Design one bracket that serves all eight inside corners of a box, four at the floor and four under the lid. It joins two upright 3 mm walls that meet at 90°. Take the inside corner as datum.

Each wall is held by one 2 x 8 mm tapping screw, driven from outside. The walls will be drilled to suit you. Stay within 9.5 mm of each wall, because a battery holder stands beside one corner. The upper four also support the lid on their top faces.

Tabs carry the weight of the box. The bracket only stops a wall from coming away, with 4 N at most. Pupils will drive the screws, about ten times over the kit's life. 32,000 a year.

At 32,000 a year this is a moulded part, in ABS, which takes tapping screws well.

Two screws at right angles would meet if they lay at one height. So the bracket is two blocks, each 5.5 mm high, one on the other. The lower is 9 mm long along its own screw and 6 mm wide, and the upper is the same turned by 90°. The screw axes lie 3 and 8 mm above the base, each 3 mm from the corner. A quarter turn fits the bracket to the next corner, so one shape does for all eight.

The 1.6 mm pilot holes are 7.4 mm deep. An 8 mm screw through a 3 mm wall enters 5 mm, which leaves 2.4 mm at the bottom. A 0.4 mm countersink helps a pupil to start it straight. The mould parts at the step, with a slide for each hole. Ten rebuilds in plain ABS threads remain to be tested.

The part in CadQuery (millimetres):

```python
"""Corner bracket."""

import cadquery as cq

BRACKET_LONG, BRACKET_WIDE, BRACKET_STEP, BRACKET_HOLE = 9, 6, 5.5, 3
PILOT_D = 1.6
LEAD_IN = 0.4
CORE_DRAFT = 0.6

part = cq.Workplane("XY")
for (length, width), way in (((BRACKET_LONG, BRACKET_WIDE), -1), ((BRACKET_WIDE, BRACKET_LONG), 1)):
    profile = (
        cq.Sketch()
        .push([(length / 2, width / 2)])
        .rect(length, width)
        .reset()
        .vertices("not (<X and <Y)")
        .fillet(1)
    )
    arm = (
        cq.Workplane("XY", origin=(0, 0, BRACKET_STEP))
        .placeSketch(profile)
        .extrude(way * BRACKET_STEP, taper=CORE_DRAFT)
    )
    part = part.add(arm) if way < 0 else part.union(arm)

for mouth, direction in (
    (cq.Vector(0, BRACKET_HOLE, BRACKET_HOLE), cq.Vector(1, 0, 0)),
    (cq.Vector(BRACKET_HOLE, 0, 2 * BRACKET_STEP - BRACKET_HOLE), cq.Vector(0, 1, 0)),
):
    part = part.cut(
        cq.Workplane(obj=cq.Solid.makeCylinder(PILOT_D / 2, BRACKET_LONG - 1.6, mouth, direction))
    )
    part = part.cut(
        cq.Workplane(obj=cq.Solid.makeCone(PILOT_D / 2 + LEAD_IN, PILOT_D / 2, LEAD_IN, mouth, direction))
    )

result = part
```
